In a two-drawer cabinet the ball slides must be mounted level with the edge of the front opening, 28.8 mm in from the side wall. Four supports bridge that space, two at each side, 256 mm apart along the slides. Each takes the upper and the lower slide, by one 4 mm rivet apiece, 80 mm apart in height. A drawer with its tools weighs 30 kg and runs out 330 mm, so the front support carries about 265 N down from each slide, and the rear one about 115 N up. At the wall, the flanges of the cabinet's floor and roof leave 228 mm of height between them, centred 8 mm below the middle of the two rivets. The support is fixed to the wall before the cabinet is coated. That makes 4,000 a year.

With both drawers out, a front support takes about 530 N, 28.8 mm away from a thin wall. A hat section suits that: two webs carry the load as shear, and two 15 mm brims spread it into the wall and give room for spot welds.

It is 1.2 mm DC01, laser cut and folded with four bends, brims first, then webs, and powder coated with the cabinet. The crown is 36 mm wide, flat for the slide to lie on, and exactly 28.8 mm from the wall side of the brims.

One hat, 200 mm tall, serves both slides, so their spacing comes from two laser-cut holes 40 mm above and below its middle and not from how two brackets were placed. The piece is symmetrical, so it fits all four places and either way up. The holes are 4.3 mm, which leaves room for powder round a 4 mm rivet.

The model, in CadQuery:

```python
"""Slide support."""

import cadquery as cq

LIGHT = 1.2
LAP = 15
RIVET_HOLE = 4.3
STILE = 30
RAIL = 32
SHALLOW = 75
DEEP = 100
DRAWER_GAP = 5
FLOORS = (RAIL + DEEP + 2 * DRAWER_GAP, RAIL + DRAWER_GAP)
RIMS = (FLOORS[0] + SHALLOW, FLOORS[1] + DEEP)
SLIDE_Z = -40
SUPPORT_W, SUPPORT_H, SUPPORT_Z = 36, 200, sum(RIMS) / 2 + SLIDE_Z

brim = STILE - 2 * LIGHT

# A symmetric section from its right half, inside radii are LIGHT.
hat = (
    cq.Workplane("XY")
    .moveTo(0, 0)
    .lineTo(SUPPORT_W / 2 - 2 * LIGHT, 0)
    .tangentArcPoint((2 * LIGHT, 2 * LIGHT))
    .lineTo(SUPPORT_W / 2, brim - LIGHT)
    .tangentArcPoint((LIGHT, LIGHT))
    .lineTo(SUPPORT_W / 2 + LAP, brim)
    .line(0, LIGHT)
    .lineTo(SUPPORT_W / 2 + LIGHT, brim + LIGHT)
    .tangentArcPoint((-2 * LIGHT, -2 * LIGHT))
    .lineTo(SUPPORT_W / 2 - LIGHT, 2 * LIGHT)
    .tangentArcPoint((-LIGHT, -LIGHT))
    .lineTo(0, LIGHT)
    .mirrorY()
    .extrude(SUPPORT_H / 2, both=True)
)

rivet_holes = (
    cq.Workplane("XZ")
    .pushPoints([(0, rim + SLIDE_Z - SUPPORT_Z) for rim in RIMS])
    .circle(RIVET_HOLE / 2)
    .extrude(-LIGHT)
)

result = hat.cut(rivet_holes)
```
